This plate carries a tube pump on the front of a lab dispenser: one end of the rotor, one end of the tubing cassette, and the whole pump's weight. 500 a year.

Datum: rotor axis, at the face toward the rotor; seen from the front.
- Bearing 15 x 5 mm, its front face 2 mm ahead of the datum face; an 8 mm shaft ahead of it, a 5 mm shaft leaving to the rear.
- Cassette tabs need slots at least 7 mm wide, 4.5 deep: lower tab seated 42 right, 13 below; upper tab 32.5 right, 12 above, entering from above. A parked tab needs a place at the left.
- A 22 x 12 mm beam butts on at 27 right, 3 below: M4 threads 6.5 mm either side of its centre, 3 mm dowels 3 mm above and below, standing out 3.5.
- Bulkhead 23.5 mm behind, M4 screws 25 mm either side, 7 above. Between 20 and 22.5 mm behind, a cover's opening leaves about 37 mm left and 33 right.
- Loads: 51 N on the bearing, 25 N a tab, and 8.7 N m at the bulkhead from a hand on the pump.

Bearing seat, tab slots and dowel holes must agree, and all open toward the rotor. I mill them from that side in 6061-T6, then anodise the plate.

The plate is 12 mm thick, so 7.5 mm stays behind the slots. A 28 mm boss stands 2 mm forward to put the bearing where the shaft wants it. The seat is 15.01 mm, with an 11 mm bore behind as shoulder and shaft passage.

At the back a pad 62 mm wide and 11.5 thick reaches through the cover's opening to the bulkhead. A round portion takes its lower edge 12 mm below the axis, 19 mm under the screws. The 8.7 N m then pulls each M4 with about 230 N.

Counterbores 4.2 mm deep sink the beam screws' heads. The dowel holes are 3.02 mm, so the plate slips on. That and the seat's 15.01 mm must hold after anodising, which closes a bare hole by 0.01 to 0.02 mm: plug these holes for the bath. At the left a parked tab drops into a pocket behind a 2 mm outer wall and cannot slide off.

The model, in OpenSCAD:

```openscad
// Rear plate.

$fn = 96;

WALL_Y = 3.5;  // bulkhead's face; it and MID_Y are measured in the whole dispenser, where this plate's datum face lies at y = -20
MID_Y = -66;
SPAN = 92;
REAR_PLATE = 12;
PUMP_OUTLINE = [[-42.5, -16], [54.5, -16], [54.5, -1.5], [45, -1.5], [45, 20.5], [-15.5, 20.5], [-42.5, 5.5]];
SLOT_DEEP = 4.5;
BEAM_AT = [27, -3];
BEAM_SCREWS = [for (x = [-6.5, 6.5]) BEAM_AT + [x, 0]];
DOWEL_D = 3;
DOWEL_L = 8;
BEAM_DOWELS = [for (z = [-3, 3]) BEAM_AT + [0, z]];  // they line the two bearings up
DOWEL_SEAT = DOWEL_D + 0.02;
PUMP_SCREWS = [[-25, 7], [25, 7]];
BEARING_D = 15;
BEARING_W = 5;
BEARING_BOSS = 2;
BEARING_SEAT = BEARING_D + 0.01;
PUMP_REAR = MID_Y + SPAN / 2;
PAD_END = WALL_Y - PUMP_REAR;
eps = 0.01;

function arc(centre, r, from, to, steps = 24) =
    [for (i = [0:steps]) let (a = from + (to - from) * i / steps) centre + r * [cos(a), sin(a)]];

// Extrudes an XZ profile from y = from to y = to.
module along_y(from, to) {
    translate([0, to, 0]) rotate([90, 0, 0]) linear_extrude(to - from) children();
}

// A rectangle from x[0] to x[1] and from y[0] to y[1].
module rect(x, y, radius) {
    offset(r = radius)
        translate([x[0] + radius, y[0] + radius])
            square([x[1] - x[0] - 2 * radius, y[1] - y[0] - 2 * radius]);
}

module holes(places, d, from, to) {
    along_y(from, to)
        for (p = places) translate(p) circle(d = d);
}

// Blind dowel holes, with the drill's run-out under them.
module reamed(places, d, depth) {
    holes(places, d, -eps, depth);
    holes(places, d - 0.2, -eps, depth + 0.6);
}

module pump_outline() {
    polygon(concat(
        arc(PUMP_OUTLINE[0] + [3.2, 3.2], 3.2, 180, 270),
        arc(PUMP_OUTLINE[1] + [-1, 1], 1, 270, 360),
        arc(PUMP_OUTLINE[2] + [-1, -1], 1, 0, 90),
        arc(PUMP_OUTLINE[3] + [3.2, 3.2], 3.2, 270, 180),
        arc(PUMP_OUTLINE[4] + [-1, -1], 1, 0, 90),
        [PUMP_OUTLINE[5], PUMP_OUTLINE[6]]
    ));
}

// The upper, lower and rest slots for the cassette's tabs.
module cassette_slots() {
    upper = [32.5, 12];
    lower = [42, -13];
    rect([upper[0], 60], [upper[1], 30], 2.2);
    rect([lower[0], 60], [lower[1], lower[1] + 7], 2.2);
    polygon([[-50, -6], [-37, -6], [-37, 5], [-11, 20.5], [-11, 25], [-50, 25]]);
    rect([-40.5, -33.5], [-12, 3], 2.2);  // the resting tab drops in behind a wall
}

// A pump plate with its slotted face on y = 0.
module pump_plate(thick) {
    difference() {
        along_y(0, thick) pump_outline();
        along_y(-eps, SLOT_DEEP) cassette_slots();
    }
}

module pad() {
    offset(r = -4.5) offset(delta = 4.5) {
        rect([-31, 31], [2, 13], 3);
        circle(12);
    }
}

difference() {
    union() {
        pump_plate(REAR_PLATE);
        along_y(-BEARING_BOSS, eps) circle(14);
        along_y(REAR_PLATE - eps, PAD_END) pad();  // reaches through the cover to the bulkhead
    }
    holes([[0, 0]], BEARING_SEAT, -BEARING_BOSS - eps, BEARING_W - BEARING_BOSS);
    holes([[0, 0]], 11, -BEARING_BOSS - eps, PAD_END + 1);
    holes(PUMP_SCREWS, 4.5, -eps, PAD_END + 1);
    holes(BEAM_SCREWS, 4.5, -eps, REAR_PLATE + eps);
    holes(BEAM_SCREWS, 8, REAR_PLATE - 4.2, REAR_PLATE + eps);
    reamed(BEAM_DOWELS, DOWEL_SEAT, DOWEL_L / 2);
}
```
